- The fixed core of an outrunner motor on a quadcopter's arm: it holds the stator and guides the rotor's shaft.
- Datum: the arm's top face, z = 0, on the motor's axis.
- Arm: 6 mm thick, four M3 clearance holes on a 19 mm circle at 45 degrees to the arm.
- Stator: bore 14 mm, from z = 8 to 23. Its coils reach from 5.8 to 25.2, outside radius 8.5.
- Three leads leave toward the body, side by side, 7.2 mm wide, at radius 10.5 to 13.5, and run down to the arm.
- Two 685 bearings (5 x 11 x 5) sit at z = 3 to 8 and 18 to 23.
- The rotor's hub, 17 mm across at the bottom, has its underside at z = 26, and so have the spokes that run out from it over the coils. Pushed down, the rotor must stop before it reaches the coils.
- Loads: 37 N of thrust plus 15 N of preload, upward on the lower bearing; 0.56 N m of torque.
- 8,000 a year, in dust and grit.

Everything here is concentric, so I turn it from 6061-T6 bar and mill only the flange. One tube does three jobs. Outside, at 13.94 mm, it carries the stator with 0.03 mm of glue all round, down to a 15.2 mm shoulder at z = 8. Inside it holds both bearings in 10.988 mm seats, a light press.

Between the seats the bore steps down to 9.5 mm. The lower bearing is pulled up against that step, so the 52 N goes into solid metal and doesn't rely on the press.

The tube ends at z = 25.7. The rotor's hub lands on this rim after 0.3 mm, while the coils are still 0.5 mm away.

The flange is 27 mm across and 4 mm thick. An M3 x 10 screw from below, through the 6 mm arm, uses all 4 mm of thread and ends flush, 1.8 mm below the coils. Four scallops leave a lug at each screw, and the scallop toward the body lets the leads down to the arm.

CAD program (CadQuery, mm):

```python
"""Motor base. Four tapped lugs, and a tube that carries the stator outside and both bearings inside. Its rim is the rotor's lower stop."""

import cadquery as cq

MOTOR_PCD = 19
STATOR_BORE = 14
STATOR_Z = 8
STATOR_L = 15
STATOR_TOP = STATOR_Z + STATOR_L
GLUE_GAP = 0.03
BEARING_D = 11
BEARING_W = 5
BEARING_PRESS = 0.012
BASE_D, BASE_T, BASE_NECK_D, BASE_STEP_D, SCALLOP_R, SCALLOP_AT = 27, 4, 15.2, 9.5, 7, 16
BELL_UNDER = 26
ROTOR_DROP = 0.3
TUBE_TOP = BELL_UNDER - ROTOR_DROP
LEAD_IN = 0.3

seat, tube, step = (BEARING_D - BEARING_PRESS) / 2, STATOR_BORE / 2 - GLUE_GAP, BASE_STEP_D / 2
section = [
    (seat + LEAD_IN, 0),
    (BASE_D / 2 - LEAD_IN, 0),
    (BASE_D / 2, LEAD_IN),
    (BASE_D / 2, BASE_T - LEAD_IN),
    (BASE_D / 2 - LEAD_IN, BASE_T),
    (BASE_NECK_D / 2, BASE_T),
    (BASE_NECK_D / 2, STATOR_Z),
    (tube, STATOR_Z),
    (tube, TUBE_TOP - LEAD_IN),
    (tube - LEAD_IN, TUBE_TOP),
    (seat + LEAD_IN, TUBE_TOP),
    (seat, TUBE_TOP - LEAD_IN),
    (seat, STATOR_TOP - BEARING_W),
    (step, STATOR_TOP - BEARING_W),
    (step, STATOR_Z),
    (seat, STATOR_Z),
    (seat, LEAD_IN),
]
base = cq.Workplane("XZ").polyline(section).close().revolve(360, (0, 0), (0, 1))

scallops = cq.Workplane("XY").polarArray(SCALLOP_AT, 0, 360, 4).circle(SCALLOP_R).extrude(BASE_T)
# standard 19 mm M3 motor pattern
screw_holes = cq.Workplane("XY").polarArray(MOTOR_PCD / 2, 45, 360, 4).circle(1.5).extrude(BASE_T)

result = base.cut(scallops).cut(screw_holes)
```
